A mower sets its cut height by sliding the blade motor's carriage up and down two rods. This frame holds the rods' tops and the small motor that turns the lifting screw. Datum: blade axis x = y = 0, x rearward; z = 0 on the base plate below.

- Base plate: 4.2 mm screws at x 22, y ±66 and x 74, y ±26.
- Rods: 8 mm, x 25, y ±42, from z 0 to 95.
- Lifting screw: x 48, y 0, top at z 94.5. Its motor stands above it: 25 mm body, 7 mm pilot, two M3 screws at y ±8.5.
- Carriage: reaches x 61 and y ±53; the guide sleeves round its rods must stop with their tops at z 86. The blade motor, 56 mm across on the datum axis, rises to z 43.
- Lid around the small motor: z 105.
- 250 N upward at that stop; 100 N sideways at each rod's top.
- Dry, warm; 3,000 a year.

The frame closes a loop: the screw drives the carriage up into the stop with 250 N, and the tower must carry that back to the base. Each of its four screws takes about 63 N.

It is a box with 2.8 mm walls and a 3 mm roof, moulded in glass-filled nylon for stiffness at the rods' tops. The front is left open for the blade motor, and one core forms both the inside and the opening. The other three sides stay closed, so they brace the roof against the 100 N at each rod.

The roof's inner face is at z 95. Round each rod a boss hangs 9 mm from it, to z 86. The boss holds the rod's end, and its lower face is the stop for the carriage, so the same face serves as the reference for height. The motor stands on the roof with its screws driven from below. A 3 mm foot flange spreads the load on the base.

The model, in CadQuery:

```python
"""Lift tower. Here z = 0 is the ground: the top of the base plate, the brief's z = 0, is at z = 132."""

import math
import cadquery as cq

SIDES = (-1, 1)  # left, right
WALL = 2.8
CLEAR = 4.6
PIN_DRAFT = 0.55
BLADE_Z = 75
CUT_HIGH = 75


def paired(points):
    return [(x, side * y) for x, y in points for side in SIDES]


SUMP_FLOOR = 125
CUP_DECK = 188
RODS = [(25, -42), (25, 42)]
ROD_D = 8
ROD_LENGTH = 95
SLEEVE = 30
LEAD_X = 48
BASE_Z = SUMP_FLOOR + WALL + 1.2
BASE_TOP = BASE_Z + 3
ROOF = BASE_TOP + ROD_LENGTH
TOWER_SCREWS = paired([(22, 66), (74, 26)])
LIFT_MOTOR_SCREWS = [(LEAD_X, -8.5), (LEAD_X, 8.5)]


def mirrored(half):
    """A whole plan from its half at +y, which runs from front to rear."""
    points = [(p[0], -p[1]) for p in half] + [(p[0], p[1]) for p in half[::-1]]
    wire = cq.Wire.makePolygon([cq.Vector(x, y, BASE_TOP) for x, y in points], close=True)
    for x, _, radius in half[1:]:
        wire = wire.fillet2D(radius, [v for v in wire.Vertices() if abs(v.X - x) < 1e-4])
    return wire


def pegs(spots, d, start, end, draft):
    """Round bosses or core pins that are d across at start, and narrow toward end."""
    length = abs(end - start)
    cone = cq.Solid.makeCone(
        d / 2,
        d / 2 - length * math.tan(math.radians(draft)),
        length,
        cq.Vector(0, 0, start),
        cq.Vector(0, 0, math.copysign(1, end - start)),
    )
    return cq.Workplane("XY").pushPoints(spots).eachpoint(lambda loc: cone.moved(loc))


TOWER_PLAN = mirrored([(-10, 58), (44, 58, 12), (67, 24, 12)])
foot = mirrored([(-10, 66), (24, 75, 10), (82, 30, 9)])
stop = CUP_DECK + SLEEVE + CUT_HIGH - BLADE_Z

shell = (
    cq.Workplane(TOWER_PLAN).toPending()
    .extrude(ROOF + 3 - BASE_TOP, taper=0.8)
    .faces(">Z").edges().fillet(4)
)
flange = cq.Workplane(foot).toPending().extrude(3, taper=2)
cavity = (
    cq.Workplane(TOWER_PLAN.offset2D(-WALL)[0]).toPending()
    .extrude(ROOF - BASE_TOP, taper=0.8)
    .faces(">Z").edges().fillet(1.5)
)

# The tower is open toward the front.
tower_trim = (
    cq.Workplane("XZ")
    .polyline([(-20, BASE_Z), (16, BASE_Z), (14, ROOF + 9), (-20, ROOF + 9)])
    .close()
    .extrude(90, both=True)
)

tower = (
    shell.union(flange)
    .cut(cavity)
    .cut(tower_trim)
    .union(pegs(RODS, ROD_D + 5.5, ROOF, stop, 1))
    .cut(pegs(RODS, ROD_D + 0.1, ROOF + 0.5, CUP_DECK, -PIN_DRAFT))
    # The chamfers at the mouths of the rod holes
    .cut(pegs(RODS, ROD_D + 2.3, stop, stop + 1.2, 45))
)

roof_holes = (
    cq.Workplane("XY", origin=(0, 0, ROOF))
    .pushPoints([(LEAD_X, 0)]).circle(7.2 / 2).extrude(3)
    .pushPoints(LIFT_MOTOR_SCREWS).circle(3.4 / 2).extrude(3)
)
foot_holes = (
    cq.Workplane("XY", origin=(0, 0, BASE_TOP))
    .pushPoints(TOWER_SCREWS).circle(CLEAR / 2).extrude(3)
)

result = tower.cut(roof_holes).cut(foot_holes)
```
